This is the wheel-side half of a small gear drive's housing, bolted flat against a 1.5 mm rail; it supports the output shaft and half of the motor. Take the axle and the joint plane as datum. The rail lies 9.5 mm out, with an 8.2 mm hole on the axle, a 4.4 mm hole 11.25 mm behind it and two M3 screws 20.5 mm behind it at ±8.75 mm. Inside are a 5.4 mm shaft journal, its 18.8 mm gear reaching 8.2 mm out, and a 2 mm steel pin 11.25 mm behind the axle that ends 10.1 mm out. The pin carries a 15.4 mm gear that reaches 4.5 mm out, and on it a 5.7 mm pinion that reaches 8.15 mm out. The motor, 20.1 mm across and 15.1 mm over its flats, starts 25.5 mm behind the axle, with a 6.1 mm boss 1.6 mm long on its front, and is held by a clip whose 5.3 mm wide window catches on this half 31 mm behind the axle. The other half brings 1.5 mm pegs at (8.4, ±8.4) and (-7, ±9.5) mm and takes two 1.7 mm tapping screws at (-22.7, ±5.5) mm. The shaft turns at 143 rpm and loads its bearing with up to about 18 N. Yearly need: 8,000.

With this many bosses and seats, and 8,000 a year, I mould the half in ABS. Walls are 1.2 mm with 0.7 degrees of draft, and the inside corners are rounded.

A 1.2 mm wall is a short bearing. I carry it on through a 7.8 mm collar, 1.3 mm high, which makes the bore 2.5 mm long and also centres the case in the rail. Less the lead-in, 18 N on 5.4 x 2.2 mm is 1.5 MPa.

The steel pin needs more depth than the wall has, too. Its press seat runs into a 4 mm peg outside, which enters the rail's second hole and stops the case from turning.

The motor lies in a cradle with 0.95 mm walls and 0.1 mm of play over the can, split at the joint plane. A hook 0.8 mm high on its outside takes the clip. Bosses of 5 mm around the M3 holes carry the clamping force, and the tapping screws' heads are sunk 1.8 mm, clear of the rail.

CAD program (build123d, mm):

```python
"""Outer gear case. Lies against the rail."""

from math import radians, tan
from build123d import *

UP = (Align.CENTER, Align.CENTER, Align.MIN)
DOWN = (Align.CENTER, Align.CENTER, Align.MAX)
SIDES = (1, -1)
DRAFT = 0.7
CASE_W, CASE_T, CASE_R, CASE_WALL = 22.6, 19, 5, 1.2
CASE_FRONT, CASE_REAR = 11.3, -25.5
CASE_FLOOR = CASE_T / 2 - CASE_WALL
FLOOR_R, CORNER_R = CASE_WALL / 2, 0.8  # inside the case: where walls meet a floor, and where they meet each other
MOUNTS = [(-20.5, s * 8.75) for s in SIDES]  # TT gearmotor pattern
MOUNT_HOLE, MOUNT_BOSS = 3.1, 5
CASE_SCREWS = [(-22.7, s * 5.5) for s in SIDES]
CASE_SCREW_D = 1.7
CASE_SCREW_BOSS = 5.2
CASE_SCREW_SINK = (3.5, 1.8)
PEGS = [(x, s * y) for x, y in ((8.4, 8.4), (-7, 9.5)) for s in SIDES]
PEG_D, PEG_L, PEG_BOSS = 1.5, 2, 3.3
LUG_X, LUG_W, LUG_T, LUG_HOLE = 14.3, 5.6, 2.6, 2.8
CRADLE_END, CRADLE_WALL, MOTOR_PLAY = -37, 0.95, 0.1
HOOK_X, HOOK_L, HOOK_W, HOOK_H = -31, 4, 5, 0.8
COLLAR_D, COLLAR_H = 7.8, 1.3  # pilots the case in the rail
LOCATOR_D, LOCATOR_H = 4, 1.4
MOTOR_D = 20.1
MOTOR_FLATS = 15.1
MOTOR_BOSS = 6.1
MOTOR_BOSS_H = 1.6
MODULE = 0.5
SMALL_PINION = (9, 0.3, 2.84, 1.76, 25)  # on the pin; its tooth count and the next gear's, which come first, set the pin's distance from the axle
LARGE_WHEEL = (36, -0.3, 9.4, 8.31, 25)
PIN_X = -MODULE * (SMALL_PINION[0] + LARGE_WHEEL[0]) / 2
PIN_D = 2
PIN_TOP = 10.1  # the floor of the outer seat, which the pin is pressed against
RUNNING_PLAY = 0.1
LEAD_IN = 0.3  # on bores, seats and the cradle's mouth
PIN_PRESS = 0.03
SHAFT_D = 5.4


def bore(d, mouth, end, draft=0):
    """A hole along z with a lead-in at its mouth; it has the size d at its end."""
    way = 1 if end > mouth else -1
    r = d / 2 + abs(end - mouth) * tan(radians(draft))
    with BuildPart() as hole:
        with BuildSketch(Plane.XZ):
            Polygon((0, mouth), (r + LEAD_IN * tan(radians(30)), mouth), (r, mouth + way * LEAD_IN), (d / 2, end), (0, end), align=None)
        revolve(axis=Axis.Z)
    return hole.part


def flatted(d, flats, plane=Plane.XY, corner=0):
    with BuildSketch(plane) as outline:
        Circle(d / 2)
        Rectangle(d + 1, flats, mode=Mode.INTERSECT)
        if corner:
            fillet(outline.edges().filter_by(GeomType.LINE).vertices(), corner)
    return outline.sketch


def case_room():
    """The gears' room in the half at +z, between its bosses."""
    with BuildPart() as room:
        with BuildSketch() as outline:
            with Locations((CASE_REAR + CASE_WALL, 0)):
                Rectangle(CASE_FRONT - CASE_REAR - 2 * CASE_WALL, CASE_W - 2 * CASE_WALL, align=(Align.MIN, Align.CENTER))
            chamfer(outline.vertices().group_by(Axis.X)[-1], CASE_R + 0.4)  # the front corners hold two of the pegs
            for places, d in ((MOUNTS, MOUNT_BOSS), (CASE_SCREWS, CASE_SCREW_BOSS), (PEGS[2:], PEG_BOSS)):
                with Locations(*places):
                    Circle(d / 2, mode=Mode.SUBTRACT)
            with Locations(*[(x - 2, y) for x, y in MOUNTS]):
                Rectangle(4, 5.5, mode=Mode.SUBTRACT)
            fillet(outline.vertices(), CORNER_R)
        extrude(amount=CASE_FLOOR)
        draft(room.faces().sort_by(Axis.Z)[1:-1], Plane.XY, DRAFT)
        fillet(room.faces().sort_by(Axis.Z)[-1].edges(), FLOOR_R)
    return room.part


def motor_pocket():
    """The motor's room in the half at +z, with the seat of its boss; both have a lead-in."""
    with BuildPart() as pocket:
        extrude(flatted(MOTOR_D + MOTOR_PLAY, MOTOR_FLATS + MOTOR_PLAY, Plane.YZ.offset(CASE_REAR + 1), CORNER_R), CRADLE_END - CASE_REAR - 2)
        for x, flare in ((CRADLE_END + 1, 0), (CRADLE_END - 1, 2 * LEAD_IN)):
            with BuildSketch(Plane.YZ.offset(x)):
                add(flatted(MOTOR_D + MOTOR_PLAY + 2 * flare, MOTOR_FLATS + MOTOR_PLAY + 2 * flare, corner=CORNER_R + flare))
        loft(ruled=True)
        with BuildSketch():
            with Locations((CASE_REAR + MOTOR_FLATS / 2 * tan(radians(DRAFT)), 0)):
                Rectangle(CASE_W, CASE_W, align=(Align.MAX, Align.CENTER))
        extrude(amount=CASE_T, taper=DRAFT, mode=Mode.INTERSECT)
        fillet(pocket.faces().sort_by(Axis.X)[-1].edges().filter_by(lambda edge: edge.center().Z > 0.1), FLOOR_R)
        with Locations(Plane.YZ.offset(CASE_REAR)):
            add(bore(MOTOR_BOSS + MOTOR_PLAY, 0, MOTOR_BOSS_H + 0.1))
        split(bisect_by=Plane.XY)
    return pocket.part


CRADLE_TOP = (MOTOR_FLATS + MOTOR_PLAY) / 2 + CRADLE_WALL


def case_half():
    """What the two halves share, drawn at +z."""
    with BuildPart() as cradle:
        extrude(flatted(MOTOR_D + MOTOR_PLAY + 2 * CRADLE_WALL, 2 * CRADLE_TOP, Plane.YZ.offset(CASE_REAR + 1)), CRADLE_END - CASE_REAR - 2)
        with BuildSketch():
            with Locations((CRADLE_END, 0)):
                Rectangle(CASE_W, CASE_W + 2, align=(Align.MIN, Align.CENTER))
        extrude(amount=CASE_T, taper=DRAFT, mode=Mode.INTERSECT)
    with BuildPart() as half:
        with BuildSketch() as outline:
            with Locations((CASE_REAR, 0)):
                Rectangle(CASE_FRONT - CASE_REAR, CASE_W, align=(Align.MIN, Align.CENTER))
            fillet(outline.vertices().group_by(Axis.X)[-1], CASE_R)
        extrude(amount=CASE_T / 2, taper=DRAFT)
        fillet(half.faces().sort_by(Axis.Z)[-1].edges(), 0.3)
        add(cradle.part)
        with BuildSketch():  # front lug
            with Locations((LUG_X + LUG_W / 2, 0)):
                RectangleRounded(LUG_W + 1.2, LUG_W, 0.9, align=(Align.MAX, Align.CENTER))
            with Locations((LUG_X, 0)):
                Circle(LUG_HOLE / 2, mode=Mode.SUBTRACT)
        extrude(amount=LUG_T / 2)
        with BuildSketch(Plane.XZ):  # hook for the strap, with its lead-in
            Polygon((HOOK_X, CRADLE_TOP), (HOOK_X, CRADLE_TOP + HOOK_H), (HOOK_X - HOOK_L / 2, CRADLE_TOP + HOOK_H), (HOOK_X - HOOK_L, CRADLE_TOP), align=None)
        extrude(amount=HOOK_W / 2, both=True)
        add(case_room(), mode=Mode.SUBTRACT)
        add(motor_pocket(), mode=Mode.SUBTRACT)
        with Locations(*MOUNTS):
            Cone(MOUNT_HOLE / 2, MOUNT_HOLE / 2 + 0.1, CASE_T / 2, align=UP, mode=Mode.SUBTRACT)
    return half.part


with BuildPart() as case:
    add(case_half())
    with Locations((0, 0, CASE_T / 2)):
        Cylinder(COLLAR_D / 2, COLLAR_H, align=UP)
    with Locations((PIN_X, 0, CASE_T / 2)):
        Cylinder(LOCATOR_D / 2, LOCATOR_H, align=UP)
    chamfer(case.edges().filter_by_position(Axis.Z, CASE_T / 2 + 1, CASE_T).filter_by(GeomType.CIRCLE), 0.3)
    add(bore(SHAFT_D + RUNNING_PLAY, CASE_FLOOR, CASE_T / 2 + COLLAR_H), mode=Mode.SUBTRACT)
    with Locations((PIN_X, 0, 0)):
        add(bore(PIN_D - PIN_PRESS, CASE_FLOOR, PIN_TOP), mode=Mode.SUBTRACT)
    with Locations(*PEGS):
        add(bore(PEG_D + 0.1, 0, PEG_L + 0.5), mode=Mode.SUBTRACT)
    with Locations(*[(x, y, CASE_T / 2) for x, y in CASE_SCREWS]):
        Cone(CASE_SCREW_D / 2 + 0.05, CASE_SCREW_D / 2 + 0.15, CASE_T / 2, align=DOWN, mode=Mode.SUBTRACT)
        Cylinder(CASE_SCREW_SINK[0] / 2, CASE_SCREW_SINK[1], align=DOWN, mode=Mode.SUBTRACT)

result = case.part
```
